A robot vacuum's charging dock needs its upright wall: the dark band between foot and cap. Datum: the dock's centre on the floor, front toward −y.

The foot's top is at z 17. Its plan is an oval of 160 × 58 mm with round ends, and a spigot 3 mm high stands 2.5 mm inside that edge. The cap sits at z 110, and two screws inside pull cap and foot together.

Two sprung contact carriers stick out through the front at z 43 and 71. Each is an oval of 124 × 14.4 mm and moves 4 mm along y. Their flanges rest against the wall from inside with 0.9 N each. Behind the front, at z 90, three infrared emitters must shine out to guide the robot home, yet nobody should see the insides.

The robot may bump the dock with 15 N. It lives on the floor, gets kicked and wiped, and we build 300,000 a year.

The emitters decide the material. Polycarbonate can be dyed so that it looks black but lets infrared through, and it survives kicks. The wall therefore needs no separate window for the beams, only a polished face.

It is an open oval tube, 2.5 mm thick, injection moulded. Outside and inside both lean 0.6 degrees, so the wall stays even and slips off its long core. At the bottom it fits round the foot's spigot. Foot and cap clamp it from both ends, so it needs no screw bosses, which would show as marks on the gloss.

Two oval windows, 124.6 × 15 mm, let the contact carriers move with 0.3 mm all round. One slide forms both. A band 13 mm high remains between them and ties the front together. The upper window ends at z 78.5, so the beams at 90 leave through plain wall.

The model, in OpenSCAD:

```openscad
// Dock wall.

$fn = 192;

WALL = 2.5;
FINE_DRAFT = 0.6;
DOCK = [160, 58];
DOCK_BASE = 17;
DOCK_WALL = 110;
DOCK_STRIP_Z = [43, 71];
DOCK_CARRIER = [124, 14.4];
eps = 0.01;

module oval(size, grow = 0) {
    hull()
        for (side = [-1, 1])
            translate([side * (size[0] - size[1]) / 2, 0])
                circle(r = size[1] / 2 + grow);
}

// The dock's oval, narrowing upward from its size at DOCK_BASE.
module dock_oval(z0, z1, grow = 0) {
    function radius(z) = DOCK[1] / 2 + grow - (z - DOCK_BASE) * tan(FINE_DRAFT);

    hull()
        for (side = [-1, 1])
            translate([side * (DOCK[0] - DOCK[1]) / 2, 0, z0])
                cylinder(h = z1 - z0, r1 = radius(z0), r2 = radius(z1));
}

module dock_windows() {
    for (z = DOCK_STRIP_Z)
        translate([0, -15, z])
            rotate([90, 0, 0])
                linear_extrude(height = 45)
                    oval(DOCK_CARRIER, 0.3);
}

difference() {
    dock_oval(DOCK_BASE, DOCK_WALL);
    dock_oval(DOCK_BASE - eps, DOCK_WALL + eps, -WALL);
    dock_windows();
}
```
